Design the upper and lower runs of a door seal for a nitrogen cabinet; 800 are needed a year.

- The pane has a dovetail groove, 3 mm deep, 3.54 wide at the mouth and 7 at the bottom, with 60° flanks. The groove lines cross at the corners, 548 mm apart.
- The seat is a flat PVC face, parallel to the pane. The gap is 6.5 mm at latch and hinges and may open to 7.6 mm at mid-span during a purge.
- At the corners this run meets side runs of the same section, gas-tight. There the flat land lies only from 5 to 19 mm outside the groove line, so the shared section must seal on it.
- It seals 0.3 kPa and must push softly, since the door is slender.
- It stays shut for weeks at 0 to 40 °C, is wiped with diluted isopropanol, and comes out for replacement without tools.

One section all round, 800 a year and fused corners suit an extruded thermoplastic rubber: its ends can be melted together, which vulcanised rubber does not allow.

The seal is a hollow bulb, 9 mm in diameter. It is squeezed 2.5 mm in the 6.5 mm gap and still 1.4 mm when the gap opens to 7.6. A wall of only 0.6 mm keeps its push low, but only if the air inside can escape, and the fused corners close the bulb into a ring. The squeeze of 2.5 mm shrinks its hollow from 47.8 to about 43 mm², which without a vent can raise the air in it by nearly 12 kPa and, on a flat some 3.9 mm wide, add up to 45 N per metre to the push on the slender door. So this run has a 2 mm vent hole at mid-length, through the bulb's wall on the side away from the chamber and at half its height, clear of pane and seat. The same hole at mid-length is asked of the side runs' designer, so that each run vents even if the bead of a weld chokes a corner.

The side land starts 5 mm outside the groove, so the bulb cannot sit over its own stem. It is centred 9.5 mm outside, at the end of a flat foot 1.5 mm thick that also runs 16 mm inwards.

The stem is a dart 2.8 mm long, for the 3 mm groove. Its barbs are 0.45 mm wider than the mouth on each side, and a 2.4 mm bore lets them fold as they snap in and as they are pulled out. The ends are mitred at 45°, with 548 mm between them along the stem, so they meet the side runs where the grooves cross.

The model, in CadQuery:

```python
"""Long gasket."""

import math
import cadquery as cq

GROOVE_W = 7
GROOVE_DEPTH = 3
GROOVE_ANGLE = 60
GROOVE_MOUTH = GROOVE_W - 2 * GROOVE_DEPTH / math.tan(math.radians(GROOVE_ANGLE))
GASKET_W = 548
BARB, DART_L, DART_TIP, DART_BORE = 0.45, 2.8, 2.2, 2.4
FOOT_W, FOOT_T, BULB_D, BULB_WALL, BULB_OUT = 16, 1.5, 9, 0.6, 9.5  # a thin bulb, so that it does not bow the door
BULB_VENT = 2  # lets the bulb's air out as the door shuts

# where the top of the foot meets the bulb
BULB_FOOT = BULB_OUT - math.sqrt((BULB_D / 2) ** 2 - (BULB_D / 2 - FOOT_T) ** 2)


def gasket_section():
    """A hollow bulb on a flat foot, whose hollow dart snaps into the pane. The shut door squeezes the bulb by 2.5."""
    barb = (GROOVE_MOUTH / 2 + BARB, -BARB * math.tan(math.radians(GROOVE_ANGLE)))
    dart = [(DART_TIP / 2, -DART_L), barb, (GROOVE_MOUTH / 2, 0)]
    return (
        cq.Workplane("YZ")
        .moveTo(-FOOT_W, 0)
        .polyline([(-x, y) for x, y in dart[::-1]] + dart, includeCurrent=True)
        .lineTo(BULB_OUT, 0)
        .threePointArc((BULB_OUT + BULB_D / 2, BULB_D / 2), (BULB_FOOT, FOOT_T))
        .lineTo(-FOOT_W, FOOT_T)
        .close()
        .moveTo(0, barb[1])
        .circle(DART_BORE / 2)
        .moveTo(BULB_OUT, BULB_D / 2)
        .circle(BULB_D / 2 - BULB_WALL)
    )


length = GASKET_W

gasket = (
    gasket_section()
    .extrude(length, both=True)
    .edges("|X")
    .edges(cq.selectors.NearestToPointSelector((0, BULB_FOOT, FOOT_T)))
    .fillet(0.3)
)

# both ends are mitred at 45 degrees
reach = 2 * FOOT_W
mitre = (
    cq.Workplane("XY")
    .polyline([
        (-length / 2 + reach, -reach),
        (length / 2 - reach, -reach),
        (length / 2 + reach, reach),
        (-length / 2 - reach, reach),
    ])
    .close()
    .extrude(2 * BULB_D, both=True)
)

# the vent pierces only the wall away from the chamber, at mid-length
vent = (
    cq.Workplane("ZX", origin=(0, BULB_OUT, BULB_D / 2))
    .circle(BULB_VENT / 2)
    .extrude(BULB_D)
)

result = gasket.intersect(mitre).cut(vent)
```
